- Bottom of the prize bin in an arcade machine. Toys of up to 300 g land on it from 1.2 m, and players reach in over its front edge.
- It falls 9 degrees to the back, so that toys lie clear of an inward-swinging flap.
- Datum: the floor's front edge on the bin's centre line, measured down the slope.
- Two side walls of 1 mm sheet, 270 mm apart inside. From 30 mm on, each has a rim 13 mm wide that is folded outward, in the plane of the slope; the floor is welded under these rims.
- The back wall stands 421.7 mm down the slope.
- The front edge is 5 mm behind an upright door panel. Below it, 50 mm are free.
- 400 a year.

The floor has to close the bin without putting an edge in front of a player's hand. It is 1 mm steel, laser-cut with one fold, spot-welded under the rims of the side walls and then powder coated with them.

The first 28 mm are 272 mm wide, just enough to cover both walls' thickness. Behind that the sheet widens to 296 mm and lies under the side rims, where the welding electrodes reach it from outside. The inside stays smooth. The sheet ends 0.5 mm before the back wall, so that it can't hold the side walls off their place.

At the front, 20 mm are folded down. Because the floor slopes by 9 degrees, the fold is 99 degrees, which makes the flange upright and parallel to the door. A hand meets the rounded outside of the bend, and the cut edge points at the ground. The fold also stiffens the front edge, which no side rim supports.

The slope alone doesn't bring every toy clear of the flap. Plush slides down 9 degrees only if its coefficient of friction is below tan 9° = 0.16, and on powder coat it is about 0.3. A toy that neither rolls nor bounces to the back stays where it lands until the flap pushes it on. For 300 g that takes 0.3 x 9.81 x (0.3 x cos 9° - sin 9°) = 0.4 N along the slope, which a player hardly feels.

The model, in FreeCAD:

```python
"""Chute floor."""

import math
import FreeCAD as App
import Part
from FreeCAD import Vector


def polar(length, degrees):
    """A vector in the flange's section: 0 degrees points out over the sheet's front edge, 90 down."""
    return Vector(0, -length * math.cos(math.radians(degrees)), -length * math.sin(math.radians(degrees)))


PAN = 1.5
PANEL = 1
DOOR_FACE = -3
LOWER_BACK = DOOR_FACE + PAN
CHUTE_LEFT = -337
CHUTE_RIGHT = -67
CHUTE_RIM = 13
CHUTE_WIDE = CHUTE_RIGHT - CHUTE_LEFT
BIN_FRONT = LOWER_BACK + 5
BIN_BACK = 420
BIN_SLOPE = 9
BIN_LONG = (BIN_BACK - BIN_FRONT) / math.cos(math.radians(BIN_SLOPE))

narrow, wide, neck = CHUTE_WIDE / 2 + PANEL, CHUTE_WIDE / 2 + CHUTE_RIM, 28
length, angle = 20, 90 + BIN_SLOPE
setback = 2 * PANEL * math.tan(math.radians(angle / 2))

# The flat sheet, from the start of the bend to the back
half = [(narrow, setback), (narrow, neck), (wide, neck), (wide, BIN_LONG - 0.5)]
corners = [Vector(x, y, 0) for x, y in half + [(-x, y) for x, y in half[::-1]]]
sheet = Part.Face(Part.makePolygon(corners + corners[:1])).extrude(Vector(0, 0, -PANEL))

# The flange, with an inner radius of one thickness; its length is measured outside
start = Vector(-narrow, 0, 0)
centre = start + Vector(0, setback, -2 * PANEL)
outer = [centre + polar(2 * PANEL, a) for a in (-90, angle / 2 - 90, angle - 90)]
inner = [centre + polar(PANEL, a) for a in (angle - 90, angle / 2 - 90, -90)]
tip = start + polar(length, angle)
tip_inside = tip + polar(PANEL, angle + 90)
section = Part.Wire([
    Part.Arc(*outer).toShape(),
    Part.LineSegment(outer[-1], tip).toShape(),
    Part.LineSegment(tip, tip_inside).toShape(),
    Part.LineSegment(tip_inside, inner[0]).toShape(),
    Part.Arc(*inner).toShape(),
    Part.LineSegment(inner[-1], outer[0]).toShape(),
])
flange = Part.Face(section).extrude(Vector(2 * narrow, 0, 0))

result = sheet.fuse(flange).removeSplitter()
Part.show(result)
```
